Rocker caps in a car's window switch must be visible at night. A small piece in each cap's top has to pass the light of an amber lamp below. The datum is the step of its seat.

1. The cap is PC-ABS. Its seat is a recess 4.5 mm across and about 1.1 mm deep at its middle from the cap's face. The face slopes there, so the depth runs from 0.8 mm on the side toward the cap's middle to 1.4 mm on the opposite side. Below the step a 3.0 mm hole goes on through 1.8 mm of material.
2. The lamp, 3 mm across, ends about 12 mm below the step.
3. The piece must stay in for good under fingertips, with nothing sharp to feel and no glue.
4. Temperature runs from -40 to +85 °C.
5. Each switch has four such caps, so 400,000 pieces are needed a year.

Polycarbonate passes the light, stands 85 °C and welds to PC-ABS, so the piece can be joined ultrasonically without glue.

It is a small mushroom. The stem, 2.9 mm across and 1.8 long, locates it in the 3.0 hole and has a bevelled end to find it. The head is 4.4 mm across and 1.4 high, domed, so that it stands slightly proud and can be felt. The dome falls 0.7 mm from crown to rim, because the seat is only 0.8 deep on the shallow side. With a fall of 0.4 the rim would be 1.0 high, and its unrounded corner would stand 0.2 mm above the face there, an edge to feel, which need 3 forbids. The rim is 0.7 high and lies 0.1 mm below the face.

Under the head runs a ridge 0.3 mm high with a 60° point, on a 3.7 mm circle. It touches the step first and concentrates the vibration there, so the melt starts at once. Its volume is ½ × 0.35 × 0.3 × π × 3.7 = 0.6 mm³, which has room in the 0.05 mm gaps round head and stem.

It is injection moulded, parted under the head. The gate sits on the stem's free end, because a gate mark on the rim would foul the narrow gap.

The model, in OpenSCAD:

```openscad
// Light window.

$fn = 96;

LENS_D = 4.4;
LENS_STEM = 3;
LENS_L = 1.8;
LENS_H = 1.4;
LENS_DOME = 0.7; // fall from crown to rim; keeps the rim's corner below the cap's face
RIDGE_D = 3.7; // energy director under a light window's head
RIDGE_H = 0.3;
RIDGE_ANGLE = 60;
SLACK = 0.1;

// Its stem locates it and its head is welded ultrasonically; the ridge is drawn as moulded, and melts into the rocker's seat
r = (LENS_STEM - SLACK) / 2;
foot = RIDGE_H * tan(RIDGE_ANGLE / 2);
dome_r = (pow(LENS_D / 2, 2) + pow(LENS_DOME, 2)) / (2 * LENS_DOME);
dome_angle = asin(LENS_D / 2 / dome_r); // angle from the axis to the rim
dome_steps = 24;

rotate_extrude()
    polygon(concat(
        [
            [0, -LENS_L],
            [r - 0.2, -LENS_L],
            [r, 0.3 - LENS_L],
            [r, 0],
            [RIDGE_D / 2 - foot, 0], // energy director
            [RIDGE_D / 2, -RIDGE_H],
            [RIDGE_D / 2 + foot, 0],
            [LENS_D / 2, 0],
        ],
        // dome, from rim to crown
        [
            for (i = [0 : dome_steps])
                let (a = dome_angle * (1 - i / dome_steps))
                [dome_r * sin(a), LENS_H - dome_r * (1 - cos(a))]
        ]
    ));
```
